A jet drone's pumps and valves hang in two alike belly openings, front and rear, each on a panel that is let down for service.

Datum: the aircraft's centre; x toward the bay, y sideways, mm.
- Opening: x 221 to 337, y ±111. M4 threads in the belly skin at (356, 0) and at x 228, 300 and 356, y ±118.
- Units above, held by M3 from below: air trap (242, ±50); pumps (275, ±46 and ±74); shut-off valves (301, ±33 and ±49); solenoids (327, ±63 and ±81); in front only, a rangefinder (264 and 290, 0).
- The rangefinder looks down at (277, 0). The valves' 7 mm spindles are turned from below at (301, ±41).
- Cargo fitting, 20 across, at (206, ±45).
- Cargo lies 6 below the skin.
- Mass carried 0.56 kg, up to 5.9 g in a landing.
- Spilt fuel must drain.
- 50 a year.

A flat plate is enough: the units weigh 0.56 × 9.81 × 5.9 = 32 N in the hardest landing, shared by seven M4 screws. I laser-cut it from 1.5 mm 5052-H32. With M4 button heads of 2.2 mm it stands 3.7 mm below the skin, inside the 6 mm allowed.

The plate covers x 217 to 362 and y ±126, so it overlaps the opening on all sides and still clears the cargo fitting by 1 mm.

These units screw down from below through 3.4 mm holes, so the tray can be plumbed on the bench and fitted complete. A 16 mm hole serves the rangefinder, two of 8 mm the valve spindles, and one more at (320, 0) is the drain. Both bays take the same piece. Hands hold it during service, so its edges are broken 0.3 mm on the router.

CAD program (build123d, mm):

```python
"""Fuel tray. A belly panel that carries a bay's fuel units; it is let down with them for service."""

import math
from build123d import *

TRAY_T = 1.5
CLEAR = {3: 3.4, 4: 4.5, 5: 5.5, 6: 6.6}  # ISO 273 medium
TRAY_X = (217, 362)
TRAY_Y = 126
TRAY_FIXINGS = [(356, 0), *[(x, y) for x in (228, 300, 356) for y in (-118, 118)]]
FUEL_UNITS = {"Fuel pump": (275, 60, 32, (-14, 14)), "Ball valve": (301, 41, 13, (-8, 8)), "Fuel filter": (301, 69, 15, ()), "Solenoid pair": (327, 72, 20, (-9, 9))}
VALVES = [(FUEL_UNITS["Ball valve"][0], s * FUEL_UNITS["Ball valve"][1]) for s in (-1, 1)]  # shut for storage, from under the belly
TRAP_X = 242
TRAP_SCREWS = (-50, 50)
RANGEFINDER_X = 277
RANGEFINDER_SCREWS = (-13, 13)
TRAY_DRAIN_X = 320
Z = Vector(0, 0, 1)
BOTH = (-1, 1)


def outline(*corners):
    """A face through corners (x, y) or (x, y, radius)."""
    points, edges, ends = [Vector(c[0], c[1]) for c in corners], [], []
    for k, (p, corner) in enumerate(zip(points, corners)):
        back, on = (points[k - 1] - p).normalized(), (points[(k + 1) % len(points)] - p).normalized()
        half, radius = math.radians(back.get_angle(on)) / 2, corner[2] if len(corner) > 2 else 0
        reach = radius / math.tan(half)
        ends.append((p + back * reach, p + (back + on).normalized() * (radius / math.sin(half) - radius) if radius else None, p + on * reach))
    for k, (start, middle, end) in enumerate(ends):
        edges.append(Edge.make_line(ends[k - 1][2], start))
        if middle is not None:
            edges.append(Edge.make_three_point_arc(start, middle, end))
    return Face(Wire(edges))


def band(ends, half):
    """A rounded rectangle between two places along x, as wide to each side."""
    return outline((ends[0], -half, 4), (ends[1], -half, 4), (ends[1], half, 4), (ends[0], half, 4))


def plan(z=0):
    return Plane.XY.offset(z)


def holes(plane, diameter, points, depth=3):
    """Holes square to a plane, to that depth on both sides of it."""
    with Locations(*[plane.location * Pos(*p) for p in points]):
        Hole(diameter / 2, depth)


def unit_screws(name):
    x, y, _, screws = FUEL_UNITS[name]
    return [(x, s * (y + d)) for s in BOTH for d in screws]


TRAY_SCREWS = [*[(TRAP_X, y) for y in TRAP_SCREWS], *[p for name in FUEL_UNITS for p in unit_screws(name)]]
RANGEFINDER_HOLES = [(RANGEFINDER_X + d, 0) for d in RANGEFINDER_SCREWS]

with BuildPart() as tray:
    extrude(band(TRAY_X, TRAY_Y), TRAY_T, Z)
    holes(plan(), CLEAR[4], TRAY_FIXINGS)
    holes(plan(), CLEAR[3], TRAY_SCREWS + RANGEFINDER_HOLES)
    holes(plan(), 16, [(RANGEFINDER_X, 0)])  # the rangefinder looks through it in front
    holes(plan(), 8, [*VALVES, (TRAY_DRAIN_X, 0)])

result = tray.part
```
